- Seat for a shaft housing on the inside of a mower's side wall. It also helps assembly: a 55 kg deck is raised from below with its cross shaft attached, and the shaft's end has to find its place.
- Datum: the shaft's axis. Shaft end 20 mm in diameter, stopping 2 mm short of the wall.
- The housing is 10 mm thick and tapped M8 right through, at 28 mm on either side of the axis and level with it.
- M8 × 20 screws come from outside through the 4 mm wall.
- The housing is already on the shaft when it arrives.
- 1,200 a year, wet and dirty in use.

The shaft comes from below, so the seat must be open there and closed above. I cut a plate with a slot that ends in a half round of 10.3 mm radius, 0.3 mm more than the shaft's. From 8 mm below the axis the slot flares by 20 degrees a side to a mouth about 28 mm wide. The fitter only has to hit the mouth. The closed end then stops the shaft with its housing level with the screw holes.

Thickness follows from the neighbours. At 5 mm the plate overlaps the shaft's end by 3 mm, enough to catch it. Wall and plate together take 9 mm of the 20 mm screw, so the thread fills the whole housing.

The outline is drawn tight round the shaft and two 9 mm screw holes. It is laser-cut from S235, tumbled, and welded to the wall before coating.

The part in FreeCAD (millimetres):

```python
"""Front pad."""

import math
import FreeCAD as App
import Part
from FreeCAD import Vector

HOUSING_BOLTS = 56
PAD_T = 5
HOUSING_SCREWS = [Vector(i * HOUSING_BOLTS / 2, 0, 0) for i in (-1, 1)]
JOURNAL_D = 20
CLEAR = {3: 3.4, 4: 4.5, 5: 5.5, 6: 6.6, 8: 9, 10: 11}  # ISO 273


def polar(r, degrees, centre=Vector(0, 0, 0)):
    return centre + Vector(r * math.cos(math.radians(degrees)), r * math.sin(math.radians(degrees)), 0)


def heading(a, b):
    return math.degrees(math.atan2(b.y - a.y, b.x - a.x))


def loop(circles):
    """Edges of a band drawn taut, anticlockwise, round circles (centre, radius): a run, then the arc on the next circle."""
    pairs = list(zip(circles, circles[1:] + circles[:1]))
    normals = [heading(a, b) - math.degrees(math.acos((ra - rb) / a.distanceToPoint(b))) for (a, ra), (b, rb) in pairs]
    edges = []
    for ((a, ra), (b, rb)), n, after in zip(pairs, normals, normals[1:] + normals[:1]):
        edges.append(Part.LineSegment(polar(ra, n, a), polar(rb, n, b)).toShape())
        edges.append(Part.Arc(polar(rb, n, b), polar(rb, n + (after - n) % 360 / 2, b), polar(rb, after, b)).toShape())
    return edges


def front_outline():
    middle = (Vector(0, 0, 0), 22)
    return Part.Face(Part.Wire(loop([(HOUSING_SCREWS[1], 11), middle, (HOUSING_SCREWS[0], 11), middle])))


outline = front_outline()
screws = HOUSING_SCREWS

half = JOURNAL_D / 2 + 0.3
mouth = polar(90, -70, Vector(half, -8, 0))

# journal seat, open downwards through the flared mouth
seat = Part.Arc(Vector(half, 0, 0), Vector(0, half, 0), Vector(-half, 0, 0)).toShape()
sides = Part.makePolygon([
    Vector(-half, 0, 0),
    Vector(-half, -8, 0),
    Vector(-mouth.x, mouth.y, 0),
    mouth,
    Vector(half, -8, 0),
    Vector(half, 0, 0),
])
opening = Part.Face(Part.Wire([seat] + sides.Edges))

plate = outline.extrude(Vector(0, 0, PAD_T))
plate = plate.cut(opening.extrude(Vector(0, 0, PAD_T)))
for screw in screws:
    plate = plate.cut(Part.makeCylinder(CLEAR[8] / 2, PAD_T, screw))

result = plate
Part.show(result)
```
